Four of these hang a cleaning head under a crawler's body. Each joins the body's upright face to the head's level plate, which lies just below the body.

Take the line where the two faces meet as zero. An M8 eye bolt passes through your part into the body, 31 mm up and in the middle; it has a 20 mm collar. Two M5 threads in the head plate lie 14 mm either side of the middle and 25 mm out from the body.

Suction and the head's weight pull the plate down with up to 550 N at each lug. Fitters drop the head often, by the eye bolts alone, and handle these parts with wet gloves. There is salt water and grit all round. We need 240 a year.

The load hangs 25 mm out from the body, so the lug is an angle that resists bending: 550 N × 25 mm = 13.8 N m.

I mill it from solid 6061-T6. A bent strip would have only one thickness. The upright is 45 mm wide and 6 mm thick, which gives 64 MPa even across the bolt hole. The foot is thicker, 10 mm, because it takes the M5 heads in counterbores 5.2 mm deep and still has 4.8 mm under them. A 2 mm radius eases the inner corner.

The foot reaches 40 mm out, well past its screws. The upright ends in a half round, 57 mm up, so there is no corner to catch a glove or a hose. The bolt hole is 9 mm, which lets the head find its place when it is lifted on. The lugs are tumbled to take off every edge at once, then anodised.

CAD program (CadQuery, mm):

```python
"""Lug. Origin where the face plate meets the head plate."""

import cadquery as cq

SIDES = (-1, 1)                                    # left, right
CLEAR = {3: 3.4, 4: 4.5, 5: 5.5, 6: 6.6, 8: 9}
SINK = {4: (7.5, 4.2), 5: (9.5, 5.2), 6: (11, 6.2), 8: (14, 8.5)}
EYE_Z = 130
PLATE_Z, PLATE_T = 91, 8
PLATE_TOP = PLATE_Z + PLATE_T
LUG_W, LUG_T, LUG_TOP, LUG_FOOT, LUG_ROOT = 45, 6, 156, (40, 10), 2
LUG_SCREWS = [(s * 14, 25) for s in SIDES]

high, (long, thick) = LUG_TOP - PLATE_TOP, LUG_FOOT

foot = (
    cq.Workplane("XY")
    .box(LUG_W, long, thick, centered=(True, False, False))
    .translate((0, -long, 0))
)

result = (
    cq.Workplane("XZ")
    .moveTo(-LUG_W / 2, 0)
    .lineTo(LUG_W / 2, 0)
    .lineTo(LUG_W / 2, high - LUG_W / 2)
    .threePointArc((0, high), (-LUG_W / 2, high - LUG_W / 2))
    .close()
    .extrude(LUG_T)
    .union(foot)
    .edges("|X")
    .edges(cq.selectors.NearestToPointSelector((0, -LUG_T, thick)))
    .fillet(LUG_ROOT)
    .copyWorkplane(cq.Workplane("XZ", origin=(0, -LUG_T, 0)))
    .pushPoints([(0, EYE_Z - PLATE_TOP)])
    .hole(CLEAR[8], LUG_T)
    .copyWorkplane(cq.Workplane("XY", origin=(0, 0, thick)))
    .pushPoints([(x, -y) for x, y in LUG_SCREWS])
    .cboreHole(CLEAR[5], *SINK[5])
)
```
